- Bed of a linear slide, 200 a year. Form tooling must also serve a longer version; low mass matters.
- Datum: near end, mid-width, underside (mm).
- End plates: x 0 and 336; M6 at y ±18.5, z 5.5.
- Two rails 9 wide, y ±11, seat z 10, x 68 to 318; 13 M3 each, x 73 to 313.
- The carriage's ball blocks pass along the rails, out to y ±21 and down to z 12; its bracket hangs to z 17 at y -21 to -24.
- Two screw supports, same seat, feet 30.6 wide, parallel to the rails. M4 from below: (34.5, ±10), (54.5, ±10), (322.75, 10), (331.25, -10). 4 mm dowels: (27.5, -7.5), (61.5, 7.5), (324.5, -7.5), (329.5, 7.5). Each takes 1,400 N along x.
- Side covers: inner faces y ±28, lower edge z 12, far lower corner rounded 10.
- Machine bed: 60 wide; M5 entering 6 to 8 at y ±19, 45 and 135 either side of mid-length; 4 mm dowels at y -19, 90 either side.
- M3 square nuts for switches must slide along both sides.

The section is constant, so it is extruded in 6063-T6, sawn and milled. One die then serves any length, at about a third of steel's mass.

Rails at ±11 and 9 wide span 31 mm. A channel of that width, milled 1 mm into the 11 mm floor, gives each rail a shoulder. The supports' feet stand in it with 0.2 mm a side, and dowels locate them. Their holes are reamed in the channel's set-up, which keeps the screw parallel. Two dowels carry 1,400 / 25.1 = 56 MPa.

The M4 heads are sunk 5 mm, so nothing touches the machine bed. The M5 holes are threaded for 8 mm and end flat at 10, which leaves 1 mm under the floor. An end mill finishes them, as a common drill's point is 1.3 mm long and would break through.

Kerbs rise to 15 mm and overlap the covers by 3. Below the covers, each side has a T-slot with a 3.4 mm mouth, 5.8 inside. A notch at the far end, behind the rounded corner, lets the nuts in. A gutter 5 mm wide runs down the middle.

The part in CadQuery (millimetres):

```python
"""Base."""

from math import radians, tan
import cadquery as cq

LENGTH = 344
WIDTH = 60
PLATE_T = 4
LEAD_IN = 0.4
PITCH = {2.5: 0.45, 3: 0.5, 4: 0.7, 5: 0.8, 6: 1}
CLEAR = {2.5: 2.9, 3: 3.4, 4: 4.5, 5: 5.5, 6: 6.6}
DRILL_POINT = 118
RUN_OUT = 3  # pitches of plain hole under a blind thread
BASE_L = LENGTH - 2 * PLATE_T
LEDGE_Z = 7
LEDGE_R = 1
FLOOR_Z, KERB_Z, KERB_Y, PROFILE_R = 11, 15, 22, 0.4
SEAT_Z = 10  # one milled channel locates both rails and seats both housings
GUTTER_W, GUTTER_Z = 5, 4
SLOT_MOUTH, SLOT_LIP, SLOT_W, SLOT_NUT, SLOT_DEPTH = 3.4, 1.5, 5.8, 2.2, 4.6  # side T-slots for switch brackets: DIN 562 M3 nuts at 0.6 N m
ENTRY_L, ENTRY_W, ENTRY_R = 10, 9, 4  # a notch behind each side cover's rounded corner lets the nuts in, its size
MOUNT_M, MOUNT_THREAD, MOUNT_DRILLED = 5, 8, 10  # the machine's bolts enter 6 to 8 from below
MOUNT_HOLES, MOUNT_PITCH, MOUNT_Y, PIN_DEPTH = 4, 90, 19, 6  # two rows outside the rails, with two dowel holes in the front one
PORT_Y, PORT_Z, PORT_M, PORT_DEPTH = 18.5, 5.5, 6, 15
SIDE_T = 2
SIDE_Y = WIDTH / 2 - SIDE_T
TABLE = 92
RAIL_W = 9
RAIL_Y = 11
RAIL_HOLES = 13
RAIL_PITCH = 20
GUIDE_M = 3
RAIL_THREAD = 6
SEAT_W = 2 * RAIL_Y + RAIL_W
STROKE, OVERTRAVEL = 140, 5
DOWEL_D = 4
DOWEL_PRESS = 0.02
HOUSING_M = 4
HOUSING_Y = 10
HOUSING_SINK_D = 7.4
HOUSING_SINK = 5
FIXED_X = 50
FIXED_T = 21
FIXED_L = 45
FIXED_PITCH = 20
FLOATING_T = 16
FLOATING_PITCH = 8.5
BUMPER_H = 5
HOUSING_DOWEL_Y = 7.5
HOUSING_DOWEL_EDGE = 5.5
NEAR_STOP = FIXED_X + FIXED_T + BUMPER_H + TABLE / 2
FAR_STOP = NEAR_STOP + STROKE + 2 * OVERTRAVEL
RAIL_X = (NEAR_STOP + FAR_STOP) / 2
FLOATING_X = FAR_STOP + TABLE / 2 + BUMPER_H
SIDES = (-1, 1)


def corners(a, b):
    return [(i * a / 2, j * b / 2) for i, j in ((-1, -1), (1, -1), (1, 1), (-1, 1))]


PORT_POINTS = [(s * PORT_Y, PORT_Z) for s in SIDES]
ENTRY_POINTS = [(BASE_L, s * WIDTH / 2) for s in SIDES]
MOUNT_POINTS = [(BASE_L / 2 + s * (k - (MOUNT_HOLES - 1) / 2) * MOUNT_PITCH, s * MOUNT_Y) for s in SIDES for k in range(MOUNT_HOLES)]
PIN_POINTS = [(BASE_L / 2 + s * MOUNT_PITCH, -MOUNT_Y) for s in SIDES]
RAIL_POINTS = [(RAIL_X + s * (k - (RAIL_HOLES - 1) / 2) * RAIL_PITCH, s * RAIL_Y) for s in SIDES for k in range(RAIL_HOLES)]
FIXED_POINTS = [(FIXED_T - FIXED_L / 2 + x, y) for x, y in corners(FIXED_PITCH, 2 * HOUSING_Y)]
FIXED_DOWELS = [(FIXED_T - FIXED_L / 2 + s * (FIXED_L / 2 - HOUSING_DOWEL_EDGE), s * HOUSING_DOWEL_Y) for s in SIDES]
FLOATING_POINTS = [(FLOATING_T / 2 + s * FLOATING_PITCH / 2, -s * HOUSING_Y) for s in SIDES]
FLOATING_DOWELS = [(FLOATING_T / 2 + s * (FLOATING_T / 2 - HOUSING_DOWEL_EDGE), s * HOUSING_DOWEL_Y) for s in SIDES]
HOUSING_POINTS = [(FIXED_X + x, y) for x, y in FIXED_POINTS] + [(FLOATING_X + x, y) for x, y in FLOATING_POINTS]
HOUSING_DOWELS = [(FIXED_X + x, y) for x, y in FIXED_DOWELS] + [(FLOATING_X + x, y) for x, y in FLOATING_DOWELS]


def blind_hole(d, depth, drill_d, drill_depth):
    """A tapped or reamed hole down from z = 0, with the drilled hole and its point below it."""
    point = drill_d / 2 / tan(radians(DRILL_POINT / 2))
    profile = [(0, 0), (d / 2, 0), (d / 2, -depth), (drill_d / 2, -depth),
               (drill_d / 2, -drill_depth), (0, -drill_depth - point)]
    return cq.Workplane("XZ").polyline(profile).close().revolve(360, (0, 0, 0), (0, 1, 0))


def tapped_hole(m, depth):
    return blind_hole(m, depth, m - PITCH[m], depth + RUN_OUT * PITCH[m])


def dowel_hole(d, depth):
    """Reamed, with a chamfered mouth."""
    reamed = blind_hole(d, depth, DOWEL_D - 0.2, depth + 1)
    mouth_r = DOWEL_D / 2 + LEAD_IN
    mouth = (
        cq.Workplane("XZ")
        .polyline([(0, 0), (mouth_r, 0), (0, -mouth_r)])
        .close()
        .revolve(360, (0, 0, 0), (0, 1, 0))
    )
    return reamed.union(mouth)


def placed(hole, points, out=(0, 0, 1)):
    """Copies of a hole with the mouth at each point, facing out."""
    return cq.Workplane("XY").newObject(
        [hole.val().moved(cq.Plane(p, (0, 1, 0), out).location) for p in points]
    )


def cylinders(points, d, height):
    """Upright cylinders standing on z = 0."""
    return cq.Workplane("XY").pushPoints(points).circle(d / 2).extrude(height)


def base_section():
    """The extruded section: on each side a ledge for toe clamps, and behind it a T-slot with room for the screw's tip."""
    lip_y, back_y, slot_z = SIDE_Y - SLOT_LIP, SIDE_Y - SLOT_DEPTH, LEDGE_Z + SLOT_MOUTH / 2
    flank = [(lip_y, SLOT_MOUTH / 2), (lip_y, SLOT_W / 2), (lip_y - SLOT_NUT, SLOT_W / 2), (back_y, SLOT_MOUTH / 2)]
    slot = [(y, slot_z - z) for y, z in flank] + [(y, slot_z + z) for y, z in reversed(flank)]
    half = [(WIDTH / 2, 0), (WIDTH / 2, LEDGE_Z), *slot, (SIDE_Y, LEDGE_Z + SLOT_MOUTH), (SIDE_Y, KERB_Z),
            (KERB_Y, KERB_Z), (KERB_Y, FLOOR_Z), (GUTTER_W / 2, FLOOR_Z), (GUTTER_W / 2, GUTTER_Z)]
    outline = half + [(-y, z) for y, z in reversed(half)]

    def on_ledge(v):
        return abs(v.Center().x) > SIDE_Y + 1 and abs(v.Center().y - LEDGE_Z) < 0.001

    return (
        cq.Sketch()
        .polygon(outline + outline[:1])
        .vertices()
        .filter(lambda v: not on_ledge(v))
        .fillet(PROFILE_R)
        .reset()
        .vertices()
        .filter(on_ledge)
        .fillet(LEDGE_R)
        .reset()
    )


section, pin_hole = base_section(), dowel_hole(DOWEL_D, PIN_DEPTH)
rail_hole, port_hole = tapped_hole(GUIDE_M, RAIL_THREAD), tapped_hole(PORT_M, PORT_DEPTH)

channel = (
    cq.Workplane("XY", origin=(BASE_L / 2, 0, SEAT_Z))
    .rect(BASE_L, SEAT_W)
    .extrude(KERB_Z)
)
entries = (
    cq.Workplane("XY", origin=(0, 0, SEAT_Z))
    .pushPoints(ENTRY_POINTS)
    .rect(2 * ENTRY_L, 2 * ENTRY_W)
    .extrude(KERB_Z)
    .edges("|Z")
    .fillet(ENTRY_R)
)
base = cq.Workplane("YZ").placeSketch(section).extrude(BASE_L).cut(channel).cut(entries)

base = base.cut(placed(rail_hole, [(x - PLATE_T, y, SEAT_Z) for x, y in RAIL_POINTS]))

housing_points = [(x - PLATE_T, y) for x, y in HOUSING_POINTS]
base = base.cut(cylinders(housing_points, CLEAR[HOUSING_M], SEAT_Z))
base = base.cut(cylinders(housing_points, HOUSING_SINK_D, HOUSING_SINK))

housing_dowels = [(x - PLATE_T, y) for x, y in HOUSING_DOWELS]
base = (
    base.cut(cylinders(housing_dowels, DOWEL_D - DOWEL_PRESS, KERB_Z))
    .edges("%CIRCLE")
    .filter(lambda e: abs(2 * e.radius() - (DOWEL_D - DOWEL_PRESS)) < 0.001)
    .chamfer(LEAD_IN)
)

base = base.cut(cylinders(MOUNT_POINTS, MOUNT_M, MOUNT_THREAD))
base = base.cut(cylinders(MOUNT_POINTS, MOUNT_M - PITCH[MOUNT_M], MOUNT_DRILLED))
base = base.cut(placed(pin_hole, [(x, y, 0) for x, y in PIN_POINTS], (0, 0, -1)))
for x, way in ((0, -1), (BASE_L, 1)):
    base = base.cut(placed(port_hole, [(x, y, z) for y, z in PORT_POINTS], (way, 0, 0)))

result = base
```
